This shaft carries the turn of a rotary switch's knob to an end-stop washer and a detent wheel. Positions are along the axis, from the rear face of the panel.

- Knob, ahead: a 5.15 mm square socket, whose floor, or a spacer on it, lies at 20.5 mm, gripping the last 10 to 12 mm. An M3 screw enters the shaft's tip by 5 mm.
- Plastic bearing, behind: a 7.5 mm bore from 0 to 2.4 mm, then 9.5 mm wide to 3.9 mm. The shaft goes in from the rear and must not pull out forward.
- Stop washer: 1.5 mm thick, front face 4.15 mm behind, with a hole of 5.75 x 4.55 mm.
- Detent wheel: a socket of 5.6 x 4.4 mm, from 5.65 to 11.15 mm behind.
- Washer and wheel must not fit a quarter turn out; a jig settles the half turn.
- A full hand puts 3 N m between knob and washer. The wheel takes at most 1 N m.
- Dry indoor air.
- 100,000 pieces a year.

Three keyed neighbours and one round bearing sit on a single axis, with 3 N m passing from knob to washer. At 100,000 a year, cold heading from wire wastes far less steel than turning and milling these shapes. I use 23MnB4, a bolt steel made for it, then tap the tip and plate it with zinc.

- **Front, 5 mm square; rear, 5.6 x 4.4 mm:** both sections have about 25 mm², so one 5.6 mm wire makes both. The oblong rules out a quarter-turn error.
- **Torsion in the oblong:** 3000 / (0.22 x 5.6 x 4.4²) = 126 MPa, moderate for this steel.
- **Journal, 7.3 mm:** it covers the square's 6.7 mm diagonal, so the plastic bore runs on a round face with 0.1 mm play a side.
- **Flange, 9 x 1.5 mm:** wider than the 7.5 mm bore, it stops the knob from pulling the shaft out. Flange and journal need 200 mm³ / 25 mm² = 8 mm of wire, 1.4 diameters, which upsets without buckling.
- **Thread, 7 mm deep:** 2 mm more than the screw enters.

The model, in build123d:

```python
"""Shaft. The origin is the rear face of its flange, 4.15 mm behind the panel's rear face; z points toward the knob."""

from build123d import *

PLAY = 0.15  # lengthwise, ahead of the detent wheel; the journal has 0.1 a side
FRAME_T = 6.5
MOUNT_T = 6
KNOB_GAP = 4
SOCKET_DEPTH = 10
KNOB_SCREW, KNOB_THREAD = (3, 10, 5.6, 2.4), 7
SQUARE = 5
SQUARE_R = 0.4
KEYED_END = (5.6, 4.4)  # oblong, so that detent wheel and stop washer can't go on a quarter turn out
JOURNAL_D, JOURNAL_L, FLANGE_D, FLANGE_T, SHAFT_TAIL = 7.3, 2.5, 9, 1.5, 6.6
STOP_T = 1.5
WHEEL_BOSS = 0.5
NECK_AT = FRAME_T + MOUNT_T
WHEEL_AT = NECK_AT + PLAY
STOP_AT = WHEEL_AT - WHEEL_BOSS - STOP_T
SHAFT_NOSE = STOP_AT + KNOB_GAP + SOCKET_DEPTH  # from the rear of its flange
ON_FACE = (Align.CENTER, Align.CENTER, Align.MIN)

with BuildPart() as shaft:
    for sides, length in (((SQUARE, SQUARE), SHAFT_NOSE), (KEYED_END, -SHAFT_TAIL)):
        with BuildSketch():
            RectangleRounded(*sides, SQUARE_R)
        extrude(amount=length)
    Cylinder(FLANGE_D / 2, FLANGE_T, align=ON_FACE)
    Cylinder(JOURNAL_D / 2, FLANGE_T + JOURNAL_L, align=ON_FACE)
    with Locations((0, 0, SHAFT_NOSE)):
        Hole(KNOB_SCREW[0] / 2, KNOB_THREAD)

result = shaft.part
```
